One ring crowns our floor robot and carries its eyes, ears and keys. x is from the middle toward the robot's left, y rearward of the wheel axle, z above the floor.

- Outline: 246 wide, y −68 to 190, corners R45. The body below ends at z 172, about 0.5 inside it; its lip, 1.7 inside that outline, rises to z 174.5.
- Top limit z 200. The lid needs an opening 224 wide, y −27 to 178, R38.
- M12 lenses at z 185: x 0 and ±68 in front, ±54 behind. 3 mm lamps at x ±33, z 186.
- Keys at y −48.5: ovals 32 × 22 at x ±72, one round with its ring, 18.6, at x 0.
- Microphones at x ±117, y 32 and 103.
- Deck ears, screwed from below, at x ±117.4, y 70 and 135, z 188. The deck's top, at z 194, meets the ring round the lid's opening.
- Also screwed from below: front panel at x ±104, y −32, z 174; key board at x ±16 and ±56, y −38, z 187.6; camera carriers at z 176.5, in front at x −46, 19 and 46, y −61.5, behind at x ±37 and ±71, y 183.5. Thread-forming screws, 2.9 for the front panel and 2.2 for all else.
- Lid pivots, 3.5 mm, at y 183, z 192, lie in open cradles that you must close; the lid's 24 mm arms stand at x ±16.5.

It takes bumps at 0.4 m/s. 10,000 a year.

All the sensors must keep their places relative to each other, so the ring is one piece. PC-ABS takes knocks better than plain ABS. Injection moulding suits the many holes and bosses: the mould parts at the lower edge, and side cores form the lens holes in front and behind.

The side wall is about 2.5 mm and the roof 2.2 mm, with its top at z 198. The outside leans in by 1 degree for release. The wall slips over the body's lip with 0.2 mm of play, which hides the joint.

Each lens has a 12.2 mm hole that opens outward in a cone, so the wall does not cut into a wide view. The microphones have 1.4 mm ports in the roof.

Every screw enters from below, into bosses under the roof, so none shows. At the rear a pad reaches down to z 194, 0.25 mm above the pivots, and shuts them in. Two notches let the lid's arms move.

The model, in CadQuery:

```python
"""Sensor band. The black ring that holds cameras, lamps, microphones and buttons, and frames the lid."""

import math
import cadquery as cq

WALL = 2.0
DRAFT = 0.6
GAP = 0.2  # lap joints and seams
PILOT = 2.3
BOSS = 6.4
SMALL_PILOT = 1.75
SMALL_BOSS = 4.8
SIDES = (1, -1)  # left, right
BODY_X, BODY_FRONT, BODY_REAR, BODY_R = 123, -68, 190, 45
BAND_Z = 172
TOP_Z = 198
LIP_INSET = 1.7
LIP_Z = 174.5
PANEL_TOP_SCREWS = [(s * 104, -32) for s in SIDES]
ROOF_BOSS_Z = 174
BAND_WALL, CEILING_Z = 2.6, 195.8
OPENING = (-112, 112, -27, 178, 38)
HINGE_X = 16.5
HINGE_Y = 183
HINGE_W = 24
HINGE_PIN = 3.5
HINGE_END = HINGE_X + HINGE_W / 2 + HINGE_PIN
CAMERA_Z = 185
LENS_D = 12
FRONT_CAMERAS = (-68, 0, 68)
REAR_CAMERAS = (-54, 54)
CARRIER_FOOT_Z = 176.5
CARRIER_SCREW_DEPTH = 6.5
FRONT_CARRIER_SCREWS, REAR_CARRIER_SCREWS = (-46, 19, 46), (-17, 17)
LAMP_XS, LAMP_Z = (-33, 33), 186
BUTTON_Y = -48.5
OVAL_XS = (-72, 72)
OVAL = (32, 22, 10)
RING_D = 18.6
KEY_BOARD_Z = 186
KEY_BOARD_SCREWS = [(s * x, -38) for s in SIDES for x in (16, 56)]
MICROPHONES = [(s * 117, y) for s in SIDES for y in (32, 103)]
BAND_SCREWS, BAND_BOSS_Z = [(s * 117.4, y) for s in SIDES for y in (70, 135)], 188
BOARD_T = 1.6
DECK_Z = 194


def slope(angle):
    return math.tan(math.radians(angle))


def rect(u0, u1, v0, v1, r, grow=0):
    """A rectangle between limits, with corner radius r."""
    return (
        cq.Sketch()
        .push([((u0 + u1) / 2, (v0 + v1) / 2)])
        .rect(u1 - u0 + 2 * grow, v1 - v0 + 2 * grow)
        .reset()
        .vertices()
        .fillet(r + grow)
        .reset()
    )


def prism(sketch, start, end, draft=0):
    """The sketch drawn from height start to height end, narrowing by the draft."""
    return cq.Workplane("XY", origin=(0, 0, start)).placeSketch(sketch).extrude(end - start, taper=draft)


def pegs(spots, d, start, end):
    """Drafted round bosses, or the cores of drafted holes, that are d across at their far ends."""
    return (
        cq.Workplane("XY", origin=(0, 0, start))
        .pushPoints(spots)
        .circle(d / 2 + abs(end - start) * slope(DRAFT))
        .extrude(end - start, taper=DRAFT)
    )


def holes(spots, d, start, end):
    return cq.Workplane("XY", origin=(0, 0, start)).pushPoints(spots).circle(d / 2).extrude(end - start)


def body_plan(inset):
    return rect(-BODY_X, BODY_X, BODY_FRONT, BODY_REAR, BODY_R, -inset)


def band_face(z):
    """How far the band's outside has leant in at that height."""
    return (z - BAND_Z) * slope(1)


def lens_opening(x, way):
    """A lens hole with its cone, in the front (-1) or rear (1) of the band."""
    y = (BODY_FRONT if way < 0 else BODY_REAR) - way * band_face(CAMERA_Z)
    r, bezel = (LENS_D + GAP) / 2, 9 if x == 0 else 8
    return (
        cq.Workplane(cq.Plane(origin=(x, y, CAMERA_Z), xDir=(1, 0, 0), normal=(0, 0, way)))
        .polyline([(0, -4), (r, -4), (r, -1.6), (bezel, -0.4), (bezel, 1), (0, 1)])
        .close()
        .revolve(360, (0, 0, 0), (0, 1, 0))
    )


def oval(grow=0, x=0, y=0):
    w, d, r = OVAL
    return rect(x - w / 2, x + w / 2, y - d / 2, y + d / 2, r, grow)


CARRIER_SCREWS = [(x, BODY_FRONT + CARRIER_SCREW_DEPTH) for x in FRONT_CARRIER_SCREWS]
CARRIER_SCREWS += [(x + k, BODY_REAR - CARRIER_SCREW_DEPTH) for x in REAR_CAMERAS for k in REAR_CARRIER_SCREWS]

# shell
part = prism(body_plan(0), BAND_Z, TOP_Z, 1).faces(">Z").edges().fillet(2)
room = prism(body_plan(BAND_WALL), BAND_Z, CEILING_Z, DRAFT).faces(">Z").edges().fillet(1.2)
part = part.cut(room).cut(prism(body_plan(LIP_INSET - GAP), BAND_Z, LIP_Z + GAP))

# opening for the lid
part = part.union(prism(rect(*OPENING, WALL), CEILING_Z + 0.5, DECK_Z))
part = part.cut(prism(rect(*OPENING), TOP_Z, DECK_Z, 1))
part = part.newObject(part.faces(">Z").val().innerWires()[0].Edges()).fillet(0.8)

# buttons and microphones
for x in OVAL_XS:
    part = part.cut(prism(oval(0.3, x, BUTTON_Y), TOP_Z, CEILING_Z))
part = part.cut(holes([(0, BUTTON_Y)], RING_D + GAP, TOP_Z, CEILING_Z))
part = part.cut(holes(MICROPHONES, 1.4, CEILING_Z, TOP_Z))

# cameras and lamps
for way, cameras in ((-1, FRONT_CAMERAS), (1, REAR_CAMERAS)):
    for x in cameras:
        part = part.cut(lens_opening(x, way))
part = part.cut(
    cq.Workplane("XZ", origin=(0, BODY_FRONT + band_face(CAMERA_Z) - 1, 0))
    .pushPoints([(x, LAMP_Z) for x in LAMP_XS])
    .circle(1.5)
    .extrude(-5)
)

# bosses
for x, y in BAND_SCREWS:
    part = part.union(
        cq.Workplane("XY", origin=(1.015 * x, y, CEILING_Z + 0.5))
        .rect(0.03 * abs(x), 4)
        .extrude(BAND_BOSS_Z - CEILING_Z - 0.5, taper=DRAFT)
    )
for spots, tip in ((BAND_SCREWS, BAND_BOSS_Z), (KEY_BOARD_SCREWS, KEY_BOARD_Z + BOARD_T)):
    part = part.union(pegs(spots, SMALL_BOSS, CEILING_Z + 0.5, tip))
    part = part.cut(holes(spots, SMALL_PILOT, tip, CEILING_Z))
for spots, d, pilot, tip in (
    (CARRIER_SCREWS, SMALL_BOSS - 0.6, SMALL_PILOT, CARRIER_FOOT_Z),
    (PANEL_TOP_SCREWS, BOSS, PILOT, ROOF_BOSS_Z),
):
    part = part.union(pegs(spots, d, CEILING_Z + 0.5, tip))
    part = part.cut(pegs(spots, pilot - 0.15, tip, tip + 14))

# a pad that shuts the lid's pivots in, notched for its arms
part = part.union(
    cq.Workplane("XY", origin=(0, OPENING[3] + 1, DECK_Z)).box(
        2 * HINGE_END, HINGE_Y + 2.5 - (OPENING[3] + 1), CEILING_Z + 0.5 - DECK_Z, centered=(True, False, False)
    )
)
part = part.cut(
    cq.Workplane("XY", origin=(0, OPENING[3] - 1, DECK_Z))
    .pushPoints([(s * HINGE_X, 0) for s in SIDES])
    .box(HINGE_W + 2 * 0.5, HINGE_Y + 3 - (OPENING[3] - 1), CEILING_Z - DECK_Z, centered=(True, False, False))
)

result = part
```
